Through this contact, one of a pair, a cleaning robot takes its charge from the dock: 19 V and 1 A.

Datum is the contact's centre on the underside of the chassis floor. The floor is plastic, 2 mm thick and 10 mm above the ground. It has two slots, each 5.4 mm wide, that run from 8.7 to 10.2 mm ahead of the centre and the same behind it. A sprung contact of the dock touches from below and may land up to 6 mm off centre in any direction. Inside the robot a thin lead has to be joined to our part.

The face is wiped at every docking and meets damp floors and cleaning water. Nothing may stand down far enough to catch on a sill. The quantity is 200,000 a year.

At 200,000 a year a flat contact belongs on a stamping tool, so the whole part comes from one strip of 0.4 mm brass. Brass conducts well and bends without cracking; 5 µm of nickel keeps the face from tarnishing.

The face is 18 × 17 mm. With 6 mm of error each way, the dock's contact still lands at least 2.5 mm inside the edge. The corners are rounded to 1.5 mm, and the pad stands only 0.4 mm below the floor.

Two tabs, 5 mm wide, are bent up through the slots and then folded inward over the floor, 2 mm above the pad. That holds it without screws or glue, and a folded end takes the lead inside the robot. The inside bend radius is 0.4 mm, equal to the thickness. One amp through 5 × 0.4 = 2 mm² is no load at all.

CAD program (FreeCAD, mm):

```python
"""Charging pad. Its two tabs pass through the floor and are folded over.

The origin is the centre of the face that the dock touches, 0.4 below the floor's underside; y points forward, z up.
"""

import math
import FreeCAD as App
import Part
from FreeCAD import Vector

WALL = 2.0
PAD = 18
PAD_T = 0.4
PAD_TAB = 5


def polar(r, angle, about=Vector(0, 0, 0)):
    return about + Vector(0, r * math.cos(math.radians(angle)), r * math.sin(math.radians(angle)))


def along_x(face, x0, x1):
    """An outline in (y, z), drawn from x0 to x1."""
    return face.translated(Vector(x0, 0, 0)).extrude(Vector(x1 - x0, 0, 0))


def bent_strip(steps, t):
    """Section of a strip that starts at the origin along y, with its thickness to the left: lengths and bends (angle, inside radius)."""
    at, way, right, left = Vector(0, 0, 0), 0, [], []
    for step in steps:
        if isinstance(step, tuple):
            angle, side = step[0], math.copysign(90, step[0])
            radii = (step[1] + t, step[1]) if angle > 0 else (step[1], step[1] + t)
            centre = polar(radii[0], way + side, at)
            for edges, r in zip((right, left), radii):
                edges.append(Part.Arc(*(polar(r, way - side + angle * f, centre) for f in (0, 0.5, 1))).toShape())
            at, way = polar(radii[0], way - side + angle, centre), way + angle
        else:
            end = polar(step, way, at)
            right.append(Part.makeLine(at, end))
            left.append(Part.makeLine(polar(t, way + 90, at), polar(t, way + 90, end)))
            at = end
    end_line = Part.makeLine(at, polar(t, way + 90, at))
    start_line = Part.makeLine(Vector(0, 0, t), Vector(0, 0, 0))
    return Part.Face(Part.Wire([*right, end_line, *reversed(left), start_line]))


PAD_BEND_R, PAD_FOLD = 0.4, 2.5
PAD_STEPS = [PAD / 2, (90, PAD_BEND_R), WALL - 2 * PAD_BEND_R, (90, PAD_BEND_R), PAD_FOLD]  # from the middle, as set

contact = Part.makeBox(PAD, PAD - 1, PAD_T, Vector(-PAD / 2, -(PAD - 1) / 2, 0))
contact = contact.makeFillet(1.5, [e for e in contact.Edges if e.Length < 2 * PAD_T])
tab = along_x(bent_strip(PAD_STEPS, PAD_T), -PAD_TAB / 2, PAD_TAB / 2)
contact = contact.multiFuse([tab, tab.rotated(Vector(0, 0, 0), Vector(0, 0, 1), 180)]).removeSplitter()

result = contact
Part.show(result)
```
